A soft pad above the shoe, with straps from the shoe clipped over it, lifts the toes of a patient who can't. To let the foot in, the pad folds aside on this arm. Measure from the pivot pin.

- The pin is 6 mm and crosses a channel 12.2 mm wide and 28 mm long. The channel's half-round floor is centred on the pin's axis, and the pin is in the middle of its length.
- The arm swings 180° and must lie on the floor at both ends of the swing.
- The shoe's middle is 80 mm from the pin. A rubber sleeve, 80 mm long with a 12.1 mm bore, is glued on there, centred.
- Lifting force up to 50 N at the sleeve's middle.
- Sweat and cleaning fluid reach it.
- Two per machine, so 60 a year.

Sleeve and channel both ask for a round bar of 12 mm, so the arm is plain C45 bar, turned at its ends and zinc-plated against sweat. It runs to 120 mm from the pin, flush with the end of the sleeve, and a 1 mm chamfer there helps the sleeve on.

The pivot end is the delicate one. A square end would jam on the floor as the arm swings over. I turn it to a ball of 6 mm radius about the pin, which keeps the same distance to the floor at any angle. The ball's tip is cut flat 5 mm from the pin.

The cross hole is 6.1 mm, free on the pin. It lies on the bar's axis, so the arm rests alike on either side. Under load the arm bends over the channel's end, 14 mm from the pin: 50 N at 66 mm is 3.3 N m. Over the full bar's 170 mm³ that is 19 MPa, and the hole lies behind that point, where the moment fades out.

The model, in CadQuery:

```python
"""Pad arm."""

import math
import cadquery as cq

FOOT_ROD_D = 12
PAD_HINGE_X = -95
CUFF_X = 175

FOOT_PAD = (32, 80)
PAD_ARM_L = CUFF_X + PAD_HINGE_X + FOOT_PAD[1] / 2

r = FOOT_ROD_D / 2

arm = (
    cq.Workplane("XZ")
    .moveTo(0, -5)
    .lineTo(math.sqrt(r**2 - 5**2), -5)
    # a ball end, to turn over the floor
    .threePointArc((r * math.cos(math.radians(30)), -r * math.sin(math.radians(30))), (r, 0))
    .lineTo(r, PAD_ARM_L - 1)
    .lineTo(r - 1, PAD_ARM_L)
    .lineTo(0, PAD_ARM_L)
    .close()
    .revolve(360, (0, 0), (0, 1))
)
arm = arm.cut(cq.Workplane("XZ").circle(6.1 / 2).extrude(FOOT_ROD_D, both=True))

result = arm
```
